This wheel turns about a fixed post in a servo's gear train, and is carried by a pinion that runs in the post's top. Its teeth must mesh below that top. Heights run up from the top of the post.

- Post: 6.6 mm across; on it a bush flange, 5.5 across, up to z = 0.6
- Driven by a 15-tooth pinion at 8.85 mm centres: module 0.3, shift +0.6, pressure angle 20°, teeth from z = -2.8 to -0.95; ratio 2.93
- Seat: the carrying pinion's 10 teeth (module 0.3, shift +0.4), shortened to 3.32 mm, from z = 0.8 to a shoulder at 3.1; the wheel goes on from below
- Other gears: one below, with its top at z = -2.8; one beside, from z = -0.6 up, within 5.89 mm of this axis
- 0.26 N m at stall, 990 rpm running free, greased; 15,000 a year

The teeth have to run beside the post while the hub sits above it, so the wheel is a hat. It is turned from both ends in 16MnCr5, broached, hobbed, and case-hardened at the brim.

The brim has 44 teeth, 13.44 mm across, with a face of 1.5. It lies from z = -2.45 to -0.95, which leaves 0.35 to the gears below and above. The crown is 8.8 mm across and clears the gear beside it by 1.49. Its 7.2 mm bore clears the post by 0.3 all round, and leaves a wall of 0.8.

The hub is 2.2 mm thick and ends at the pinion's shoulder. Its 2.6 mm bore has ten broached grooves out to 3.3, so the pinion's teeth take the torque. Behind a 0.45 mm countersink, 1.75 mm of groove bears about 29 MPa at stall. The teeth are hobbed on that same hole, to run true to it.

The part in build123d (millimetres):

```python
"""Second wheel. Origin on its axis, in the brim's underside, 2.45 below the post's top; z runs up.

Names that end in _Z are heights in the whole servo, where the post's top is TOWER_TOP_Z.
"""

import math
from typing import NamedTuple
from build123d import *

LEAD = 0.3  # chamfer of the crown's upper edge
SLACK = 0.1  # between faces that mustn't meet, and the finest chamfer


class Gear(NamedTuple):
    module: float
    teeth: int
    shift: float

    @property
    def pitch_r(self):
        return self.module * self.teeth / 2

    @property
    def tip_r(self):
        return self.pitch_r + self.module * (1 + self.shift)

    @property
    def root_r(self):
        return self.pitch_r - self.module * (1.25 - self.shift)


def gear_pair(module, pinion_teeth, wheel_teeth, shift):
    return Gear(module, pinion_teeth, shift), Gear(module, wheel_teeth, -shift)


PRESSURE_ANGLE = 20
THINNING = 0.01  # off each tooth: 0.02 of backlash in a mesh
FIRST_PINION, SECOND_WHEEL = gear_pair(0.3, 15, 44, 0.6)
SECOND_PINION, THIRD_WHEEL = gear_pair(0.3, 10, 49, 0.4)
FIRST_FACE = 1.3
SECOND_FACE = 1.5
END_PLAY = 0.15  # of each gear and of the output: more than the heights that make it can stray
GEAR_GAP = END_PLAY + 0.2  # between gears that pass over each other
PRESS = 0.02


class Seat(NamedTuple):
    """A pinion's teeth, cut down to d, are the spline that its wheel is pressed on. The wheel is drilled to bore, then broached."""

    pinion: Gear
    d: float
    bore: float
    press: float

    @property
    def ground_d(self):
        return self.d + self.press

    @property
    def countersink(self):
        return (self.d - self.bore) / 2 + SLACK


SECOND_SEAT = Seat(SECOND_PINION, 3.3, 2.6, PRESS)
HAT_D, HAT_BORE, HAT_WEB = 8.8, 7.2, 2.2  # the second wheel is a hat over the post
COLLAR_H = 0.2
FLANGE_T = 0.6
NEST_H = 0.3
DECK_Z = 30.1
FIRST_PINION_Z = DECK_Z + FLANGE_T
FIRST_WHEEL_Z = FIRST_PINION_Z - NEST_H
SECOND_WHEEL_Z = FIRST_WHEEL_Z + FIRST_FACE + GEAR_GAP
TOWER_TOP_Z = 34.5
SECOND_PINION_Z = TOWER_TOP_Z + FLANGE_T + COLLAR_H
HAT_WEB_Z = SECOND_PINION_Z + SLACK
UP = (Align.CENTER, Align.CENTER, Align.MIN)


def half_section(corners):
    """(radius, height) corners, to be revolved about z."""
    with BuildSketch(Plane.XZ) as section:
        Polygon(*corners, align=None)
    return section.sketch


def lead_in(d, size, way):
    """The chamfer at the mouth of a bore that runs downward (way -1) or upward (1) from the origin."""
    with BuildPart() as cone:
        revolve(half_section([(0, 0), (d / 2 + size, 0), (d / 2, way * size), (0, way * size)]), Axis.Z)
    return cone.part


def tooth_gaps(gear):
    """The involute gaps of a gear that has a tooth on +x."""
    pressure = math.radians(PRESSURE_ANGLE)
    base_r, outer_r = gear.pitch_r * math.cos(pressure), gear.tip_r + 0.01
    start_r = max(base_r, gear.root_r)
    gap_at_pitch = gear.module * (math.pi / 2 - 2 * gear.shift * math.tan(pressure)) + THINNING

    def flank_point(radius):
        roll = math.acos(min(1, base_r / radius))
        angle = gap_at_pitch / (2 * gear.pitch_r) + math.tan(roll) - roll - (math.tan(pressure) - pressure)
        return Vector(radius * math.cos(angle), radius * math.sin(angle))

    flank = [flank_point(start_r + (outer_r - start_r) * (k / 5) ** 1.5) for k in range(6)]
    foot = flank[0] * (gear.root_r / start_r)
    with BuildSketch() as gap:
        with BuildLine():
            if gear.root_r < base_r:
                Line(foot, flank[0])
            Spline(*flank)
            Line(flank[-1], (outer_r + gear.module, 0))
            mirror(about=Plane.XZ)
            ThreePointArc(foot, (gear.root_r, 0), (foot.X, -foot.Y))
        make_face()
    with BuildSketch() as gaps:
        with PolarLocations(0, gear.teeth, start_angle=180 / gear.teeth):
            add(gap.sketch)
    return gaps.sketch


def splined_hole(seat):
    with BuildSketch() as hole:
        Circle(seat.d / 2)
        add(tooth_gaps(seat.pinion), mode=Mode.SUBTRACT)
        Circle(seat.bore / 2)
    return hole.sketch


def chamfered(radius, low, high, below=0.0, above=0.0):
    """One diameter of a profile, with a chamfer at either end."""
    start = [(radius - below, low), (radius, low + below)] if below else [(radius, low)]
    end = [(radius, high - above), (radius - above, high)] if above else [(radius, high)]
    return start + end


def closed(profile, bore=0.0, below=0.0, above=0.0):
    """The half section of a profile round a bore, which may have lead-ins."""
    low, high, r = profile[0][1], profile[-1][1], bore / 2
    top = [(r + above, high), (r, high - above)] if above else [(r, high)]
    bottom = [(r, low + below), (r + below, low)] if below else [(r, low)]
    return half_section(profile + top + bottom)


def second_wheel_profile():
    return [*chamfered(SECOND_WHEEL.tip_r, 0, SECOND_FACE, SLACK, SLACK), *chamfered(HAT_D / 2, SECOND_FACE, HAT_WEB_Z + HAT_WEB - SECOND_WHEEL_Z, above=LEAD)]


web = HAT_WEB_Z - SECOND_WHEEL_Z
with BuildPart() as wheel:
    revolve(closed(second_wheel_profile()), Axis.Z)
    extrude(tooth_gaps(SECOND_WHEEL), SECOND_FACE, mode=Mode.SUBTRACT)
    Cylinder(HAT_BORE / 2, web, align=UP, mode=Mode.SUBTRACT)
    extrude(splined_hole(SECOND_SEAT), web + HAT_WEB, mode=Mode.SUBTRACT)
    with Locations((0, 0, web + HAT_WEB)):
        add(lead_in(SECOND_SEAT.bore, SECOND_SEAT.countersink, -1), mode=Mode.SUBTRACT)

result = wheel.part
```
